A welding robot's floor track comes in bed sections that are joined on site. Design the plate that closes each end of a section and meets its mate on the next one.

Measure from the track's middle and the floor. The section's two beams have their inner faces at ±145, from 68 to 228 high. Along the near beam's inner face runs a steel web 12 thick, from 165 upward, which must pass. A cable tray lies at 220.

The nearest feet are 225 and 975 from the joint. The carriage, 13 kN, rolls over it. Sections must come apart and go back in the same line, since ground rails cross the joint. We need 1,440 a year.

The joint has to carry bending and repeat its position, so I split the two jobs between screws and dowels. With all 13 kN over the joint, the moment is 13,000 x 0.225 x 0.975 / 1.2 = 2,380 N m. Four M12 sit at ±85, at heights of 100 and 180. Over those 80 mm the lower two each see 14.9 kN, well under the 60 kN or so to which a 10.9 screw is tightened.

Two reamed 10 mm holes at ±40, 140 high, take the dowels. They and the screw holes are made only after the bed is welded, because welding would pull them out of line.

The plate is 20 mm S235, which welds readily to the beams, and is laser cut to fill the space between them from 68 to 220. One upper corner is notched 13 wide from 164 up, which clears the 12 mm web by 1.

The part in FreeCAD (millimetres):

```python
"""Splice plate."""

import FreeCAD as App
import Part
from FreeCAD import Vector

X = Vector(1, 0, 0)
CLEARANCE = {3: 3.4, 4: 4.5, 5: 5.5, 6: 6.6, 8: 9, 10: 11, 12: 13.5, 16: 17.5}

BEAM_W = 120
BEAM_Y = 205
BEAM_LOW = 68
BEAM_IN = BEAM_Y - BEAM_W / 2
BEARER_STOCK = 3
BEARER_ANGLE, RACK_Z = (130, 75, 12), 292  # the angle under the rack, EN 10056
BEARER_H = BEARER_ANGLE[0] - BEARER_STOCK
BEARER_WEB = BEARER_ANGLE[2]
TRAY_LOW = 220
SPLICE_T = 20
CROSS_NOTCH = (-BEAM_IN + BEARER_WEB + 1, RACK_Z - BEARER_H - 1)
CROSS_OUTLINE = [(-BEAM_IN, BEAM_LOW), (BEAM_IN, BEAM_LOW), (BEAM_IN, TRAY_LOW), (CROSS_NOTCH[0], TRAY_LOW), CROSS_NOTCH, (-BEAM_IN, CROSS_NOTCH[1])]
SPLICE_BOLTS = ((-85, 85), (100, 180))
SPLICE_HOLES = [Part.makeCylinder(CLEARANCE[12] / 2, SPLICE_T, Vector(0, y, z), X) for y in SPLICE_BOLTS[0] for z in SPLICE_BOLTS[1]]
SPLICE_DOWELS = [Part.makeCylinder(10 / 2, SPLICE_T, Vector(0, y, 140), X) for y in (-40, 40)]

outline = [Vector(0, y, z) for y, z in CROSS_OUTLINE]
plate = Part.Face(Part.makePolygon(outline + outline[:1])).extrude(X * SPLICE_T)
plate = plate.cut(SPLICE_HOLES + SPLICE_DOWELS)

result = plate
Part.show(result)
```
